The driver of a ride-on machine pulls himself aboard by a bent steel bar of 22 mm diameter, and this part joins the bar's end to the side of the dashboard. Datum is the bar's axis where it meets the part. Behind a 2 mm skin lies an 8 mm steel plate with four M8 threads evenly spaced on a 46 mm circle about the bar's axis, the first 38° above straight rearward. The bar stands out 50 mm and then runs rearward, with the middle of its grip 241 mm behind the datum. It must bear 1,000 N down and 500 N forward there. The joint has to come apart with the skin in place. Number needed: 60 a year.

Pulling down at the grip twists the joint with 1,000 N × 241 mm = 241 N m, far more than it bends it. The part is therefore a round plate of S355 with the bar welded square to its outer face.

- **Screws:** four M8 on the 46 mm circle share the twist, 241 N m / (4 × 23 mm) = 2.6 kN each. With the direct load that is under 80 N/mm² of shear in the threads.
- **Diameter:** 64 mm leaves 4.5 mm of steel outside the 9 mm holes.
- **Room for the weld:** the screw heads, 14 mm across, stay 5 mm clear of the bar, so there is space for a fillet and for the key.
- **Thickness:** 8 mm matches the plate behind, so the skin is clamped between two stiff faces and carries none of the load.

A laser cuts disc and holes in one go. The plate is powder-coated after the bar is welded on.

The part in OpenSCAD (millimetres):

```openscad
// Handle flange, drawn in its place on the machine: x runs rearward from the front axle, y to the driver's right, z up from the floor.
// The brief's datum lies at (564, -610, 739), and the bar leaves the plate toward -y.

$fn = 96;

SHEET = 2;
CONSOLE_Y = [-600, -330];
HANDLE_AT = [564, 739];
HANDLE_FLANGE = [64, 8];
CLEARANCE = 9;

// Places children at count points on a circle of diameter d.
module circle_of(d, count, start = 0) {
    for (k = [0 : count - 1])
        rotate(start + 360 * k / count)
            translate([d / 2, 0])
                children();
}

// Extrudes a sketch in (x, z) from y0 to y1.
module side(y0, y1) {
    translate([0, y1, 0])
        rotate([90, 0, 0])
            linear_extrude(height = y1 - y0)
                children();
}

module handle_flange() {
    side(CONSOLE_Y[0] - SHEET - HANDLE_FLANGE[1], CONSOLE_Y[0] - SHEET)
        translate(HANDLE_AT)
            difference() {
                circle(d = HANDLE_FLANGE[0]);
                // Clearance holes
                circle_of(46, 4, 38)
                    circle(d = CLEARANCE);
            }
}

handle_flange();
```
